A frameless motor in a robot joint needs a case that also fixes the whole drive in its link. Measured back from the joint's output face, the link's seat is at 56 mm and has a 74 mm bore and eight M3 threads on 80.5 mm, at 30, 60, 120, 150, 210, 240, 300 and 330°. The part in front ends in a 73.96 mm spigot and meets the case at 49.5 mm. Four more M3 screws on the same circle, at 0, 90, 180 and 270°, must hold the drive together before it is fitted. The stator, bonded in, is 70 mm across, with its core from 59.5 to 69.5 mm and windings to 74.5 mm. A 26 mm bearing, 5 mm wide, starts at 73.5 mm with a 0.5 mm spring washer behind it. On the back, at 80 mm, a brake takes three M2.5 screws on 45 mm at 30, 150 and 270°, and a heat-conducting block two on 65.4 mm at 120 and 136°; motor leads pass out beside the 54 mm brake. Joint torque is 50 N m in work, and up to 100 N m when the 1 N m brake stops the arm through the 100:1 gear. We need 2,000 a year.

Stator, bearing and link pilot all have to run true, and the motor's heat must reach the link. Turned 6061-T6 does both; it is then drilled and tapped.

The flange is 87 mm across and 6.5 mm thick. Eight clearance holes let the long screws through to the link, where they hold 8 × 2.2 kN × 0.15 × 40 mm = 106 N m by friction, twice the joint's 50 in work but only 6% above the 100 of a brake stop, so each screw needs its full 2.2 kN. The other four holes are tapped M3 and keep the drive in one piece on the bench.

Behind the flange the body is 73.96 mm across, a close fit in the link. The stator's 70.05 mm bore leaves a wall just under 2 mm and ends at a ledge that sets the core's depth.

The back is 4.5 mm thick. It holds the bearing in a 26.02 mm seat, with a 1 mm lip behind the washer, and has threads for the brake and the block. A 7 mm hole, 28.4 mm from the axis, lets the leads out.

The part in CadQuery (millimetres):

```python
"""Motor housing 20. z = 0 is the joint's output face, and the case lies behind it, at negative z; angles run anticlockwise as seen from that face."""

import math
import cadquery as cq

FIT = 0.04
LEAD = 0.5
CLEAR = {2.5: 2.9, 3: 3.4, 4: 4.5, 5: 5.5, 6: 6.6}
PLATE_RIM = 1.5
PLATE_T = 5.5
BALL_D = 26
BALL_SEAT = BALL_D + 0.02
BRAKE_SCREWS = (30, 150, 270)
POST_PCD = 45
LEAD_HOLE = 7
HEAT_SCREWS = (224, 240)

# A power-off brake. A wide one is screwed down through its outer pole and carries the board's standoffs.
brake_d = 54

# One size of joint module, named for its strain wave gear.
size_d = 87
size_pcd = 80.5  # of the long screws
holes = 12
seat = 56  # depth of the face that sits in the link
gear_end = 48  # depth of the circular spline's back
spline_d = 70
case_d = 74
stack = 10
winding = 20

stack_top = gear_end + PLATE_T + 1 + (winding - stack) / 2
winding_end = gear_end + PLATE_T + 1 + winding
rear = winding_end + 5.5
lead_r = brake_d / 2 + 1.4
heat_pcd = spline_d - 4.6


def spaced(count):
    return [360 * k / count for k in range(count)]


def circle(pcd, angles):
    return [(pcd / 2 * math.cos(math.radians(a)), pcd / 2 * math.sin(math.radians(a))) for a in angles]


def turned(points):
    """The half section (diameter, z) of a round piece; a third number chamfers that corner."""
    corners = [cq.Vector(p[0] / 2, p[1]) for p in points]
    outline = []
    for k, (p, here) in enumerate(zip(points, corners)):
        beside = (corners[k - 1], corners[(k + 1) % len(corners)])
        outline += [here + (v - here).normalized() * p[2] for v in beside] if len(p) > 2 else [here]
    return cq.Workplane("XZ").polyline([(v.x, v.y) for v in outline]).close()


def bore(places, z, d, depth):
    """Cutters for holes that go down from z."""
    return cq.Workplane("XY", origin=(0, 0, z)).pushPoints(places).circle(d / 2).extrude(-depth)


ties = spaced(holes)[::3]
mounts = [a for a in spaced(holes) if a not in ties]

top, step, ledge, floor = -gear_end - PLATE_RIM, -gear_end - PLATE_T - 0.2, -stack_top - stack, -winding_end - 1
housing = (
    turned([(case_d, top, 0.3), (size_d, top, 0.3), (size_d, -seat, 0.3), (case_d - FIT, -seat), (case_d - FIT, -rear, 1),
            (BALL_D - 4, -rear), (BALL_D - 4, 1 - rear), (BALL_SEAT, 1 - rear), (BALL_SEAT, floor, 0.3), (spline_d - 2, floor),
            (spline_d - 2, ledge), (spline_d + 0.05, ledge), (spline_d + 0.05, step, LEAD), (case_d, step)])
    .revolve(360, (0, 0, 0), (0, 1, 0))
    .cut(bore(circle(size_pcd, mounts), top, CLEAR[3], seat + top))
    .cut(bore(circle(size_pcd, ties), top, 3, seat + top))
    .cut(bore(circle(POST_PCD, BRAKE_SCREWS), floor, 2.5, rear + floor))
    .cut(bore(circle(heat_pcd, [-a for a in HEAT_SCREWS]), floor, 2.5, rear + floor))
    .cut(bore([(-min(lead_r, (spline_d - LEAD_HOLE) / 2 - 1.2), 0)], floor, LEAD_HOLE, rear + floor))
)

result = housing
```
